Hose guide rollers on a firefighting robot are steel tubes that turn on fixed pins. Each tube needs a bearing at both ends.

- Tube: stainless, 25 mm outside, 22 mm bore.
- Pin: stainless, 10 mm, fixed.
- From the tube's end to the fixed face beside it is 3.5 mm. The tube must not rub on that face.
- A hose under 400 N of pull may bend a right angle round one roller, 566 N in all, and may run close to one end.
- Slow, occasional turning in water and grit, with no greasing.
- Three rollers to a robot, so 120 pieces a year.

Slow turning, grit and no grease point to a plain bearing; a ball bearing would need seals in very little room. I use phosphor bronze, which runs on a stainless pin in water without seizing or rusting.

The bush is 18 mm long with a 10.2 mm bore. If the hose runs at one end and this bush takes everything, the pressure is 566 / (10 × 18) = 3.1 MPa, low for bronze.

A rim of 25 mm, the tube's own diameter, stands 3 mm beyond the tube's end. It takes the end thrust and leaves 0.5 mm of play to the fixed face, so bronze touches there and not the tube. The body is 21.7 mm, 0.3 under the tube's bore, which leaves a film for adhesive and spares the tube any boring. It is a plain turned piece from bar, with its corners broken by 0.5 mm.

The part in build123d (millimetres):

```python
"""Roller bush."""

from build123d import *

ROLLER_D = 25
ROLLER_WALL = 1.5
ROLLER_PIN_D = 10
BUSH_RIM = 3


def half_section(start, outside, inside=(), edge=0.5):
    """Half the section of a round piece from z = start. Each step is (diameter, up to z) or, for a cone, (from diameter, to diameter, up to z).
    Square outer edges get a chamfer; the flanks of grooves stay sharp."""
    def side(steps, way):
        points, sharp, z = [], [], start
        for k, step in enumerate(steps):
            points += [(step[0] / 2, z), (step[-2] / 2, z := step[-1])]
            if 0 < k < len(steps) - 1:
                rims = [(steps[k - 1][-2] / 2, points[-2][1]), (steps[k + 1][0] / 2, z)]
                level = min(way * r for r, _ in rims)
                if level > way * step[0] / 2:
                    sharp += [rim for rim in rims if way * rim[0] < level + 2 * edge]
        return [p for p, q in zip(points, [None] + points) if p != q], sharp

    outer, sharp = side(outside, 1)
    inner, more = side(inside, -1) if inside else ([(0, start), (0, outside[-1][-1])], [])
    corners, outline = [Vector(r, z) for r, z in outer + inner[::-1]], []
    for before, at, after in zip(corners[-1:] + corners, corners, corners[1:] + corners[:1]):
        a, b = at - before, after - at
        square = a.normalized().cross(b.normalized()).Z > 0.9999 and min(a.length, b.length) >= 2 * edge
        if edge and square and at.X and (at.X, at.Y) not in sharp + more:
            outline += [at - a.normalized() * edge, at + b.normalized() * edge]
        else:
            outline.append(at)
    return Plane.XZ * Face(Wire.make_polygon(outline))


def round_piece(*section, **edge):
    """A plain turned piece, revolved from its half section."""
    with BuildPart(mode=Mode.PRIVATE) as part:
        revolve(half_section(*section, **edge), Axis.Z)
    return part.part


result = round_piece(0, [(ROLLER_D, BUSH_RIM), (ROLLER_D - 2 * ROLLER_WALL - 0.3, 18)], [(ROLLER_PIN_D + 0.2, 18)])
```
